The last gear of a toy's drive is also half of its overload clutch: it turns a 3 mm steel crankshaft through a hub fixed on it, and must slip at 60 to 80 mN m when a child holds a leg. Measured from the hub's face, its PA6 pinion (10 teeth, module 0.6, shift +0.4, 12.6 mm between axes) reaches from 0 to 4.5 mm, where a larger wheel begins; the hub has six radial ridges, 0.85 mm high with 45 degree flanks, between radii of 3.2 and 5.6 mm. A coil spring, 7.6 mm outside and of 0.6 mm wire, has its far end fixed at 13.5 mm and must give its 7.5 N at a length of 11.3 mm; all runs in grease, at 100,000 a year.

To slip, the gear must turn and slide on the shaft, so its bore is 3.12 mm on 3 mm. The centre distance calls for 32 teeth, with a shift of -0.4 to suit the pinion. I choose moulded acetal because both the pinion and the hub are PA6.

The face toward the hub has six grooves that match the ridges with 0.03 mm of play. The teeth are 3.3 mm wide. When the ridges lift the gear by 0.85 mm, it reaches 4.15 mm, still on the pinion and short of the wheel.

The spring needs its seat 2.2 mm from the hub's face, so the other side has a recess 1.1 mm deep. From it rises a sleeve 6.1 mm across, which centres the spring's 6.4 mm inside. The sleeve also lengthens the bore to 7.2 mm, so that the gear tilts less under the tooth force.

The model, in build123d:

```python
"""Output gear."""

from functools import cache
from math import acos, cos, degrees, pi, radians, sin, tan
from build123d import *

X, Y, Z = Vector(1, 0, 0), Vector(0, 1, 0), Vector(0, 0, 1)
LEAD_IN = 0.4  # chamfer of bores and pins that go together
SHAFT_D = 3
OUT_BORE = SHAFT_D + 0.12
OUT_MODULE = 0.6
SHIFT = 0.4
BACKLASH = 0.1
WHEEL_TEETH = 32
OUT_W = 3.3
OUT_RECESS = 1.1
CLUTCH_D = 12
SPRING_D = 7.6
SPRING_WIRE = 0.6


def polar(r, angle, origin=(0, 0)):
    return origin[0] + r * cos(radians(angle)), origin[1] + r * sin(radians(angle))


def peg(at, way, d, length, draft=1.0):
    """A round post or core pin: d across at its start, narrowing by the draft."""
    plane, tip = Plane(Vector(at), z_dir=way), d / 2 - length * tan(radians(draft))
    return Solid.make_cone(d / 2, tip, length, plane) if draft else Solid.make_cylinder(d / 2, length, plane)


def path(points, plane=Plane.XY):
    """A closed face through points. A point in a list of its own is the middle of an arc."""
    spots = [plane.from_local_coords(p[0] if isinstance(p, list) else p) for p in (*points, points[0])]
    edges, k = [], 0
    while k < len(points):
        arc = k + 1 < len(points) and isinstance(points[k + 1], list)
        edges.append(Edge.make_three_point_arc(*spots[k : k + 3]) if arc else Edge.make_line(*spots[k : k + 2]))
        k += 2 if arc else 1
    return Face(Wire(edges))


def turned(profile, at, axis, seam):
    """A profile of (along the axis, radius), turned all round."""
    return Solid.revolve(path(profile, Plane(Vector(at), x_dir=axis, z_dir=axis.cross(seam))), 360, Axis(at, axis))


def bore(at, way, d, length, draft=0.0, lead=LEAD_IN):
    """A core pin that leaves a lead-in at the hole's mouth."""
    end = d / 2 - length * tan(radians(draft))
    return turned([(0, 0), (0, d / 2 + lead), (lead, d / 2), (length, end), (length, 0)], at, way, Y if abs(way.X) > 0.9 else X)


def gear(teeth, module, shift):
    """Involute teeth of 20 degrees, the first on the x axis. Shifted pinions have shortened tips."""
    pitch, pressure = module * teeth / 2, radians(20)
    base, root, tip = pitch * cos(pressure), pitch + module * (shift - 1.25), pitch + module * (1 + shift - 0.2 * (shift > 0))
    involute = lambda a: tan(a) - a
    thick = module * (pi / 2 + 2 * shift * tan(pressure)) - BACKLASH / 2
    half = lambda r: degrees(thick / (2 * pitch) + involute(pressure) - involute(acos(min(base / r, 1))))
    low, points = max(base, root), []
    mid = (low + tip) / 2
    for k in range(teeth):
        at = lambda r, s: polar(r, 360 * k / teeth + s * half(r))
        flank = lambda s: [at(root, s)] * (root < base - 0.05) + [at(low if root < base - 0.05 else root, s), [at(mid, s)], at(tip, s)]
        points += flank(-1) + flank(1)[::-1]
    return path(points)


def clutch_teeth(z, gap):
    """Six ridges with flanks of 45 degrees, which push the output gear aside against its spring at about 0.065 N m in grease."""
    tooth = path([(-1.3 - gap, -0.2), (1.3 + gap, -0.2), (0.25 + gap, 0.85 + gap), (-0.25 - gap, 0.85 + gap)], Plane.YZ.offset(3.2 - 4 * gap))
    return [Pos(0, 0, z) * Rot(0, 0, 60 * k) * Solid.extrude(tooth, X * (CLUTCH_D / 2 - 3.6 + 8 * gap)) for k in range(6)]


@cache
def make_output_gear():
    """It is free to turn and slide on the crankshaft; its sleeve guides the spring."""
    with BuildPart() as wheel:
        extrude(gear(WHEEL_TEETH, OUT_MODULE, -SHIFT), OUT_W, dir=Z)
        add(peg((0, 0, OUT_W - OUT_RECESS), Z, 14.4, 2, -10), mode=Mode.SUBTRACT)
        add(peg((0, 0, OUT_W - OUT_RECESS), Z, SPRING_D - 2 * SPRING_WIRE - 0.3, 5, 0.6))
        add(clutch_teeth(0, 0.03) + [bore((0, 0, 0), Z, OUT_BORE, 9, lead=0.3)], mode=Mode.SUBTRACT)
    return wheel.part


result = make_output_gear()
```
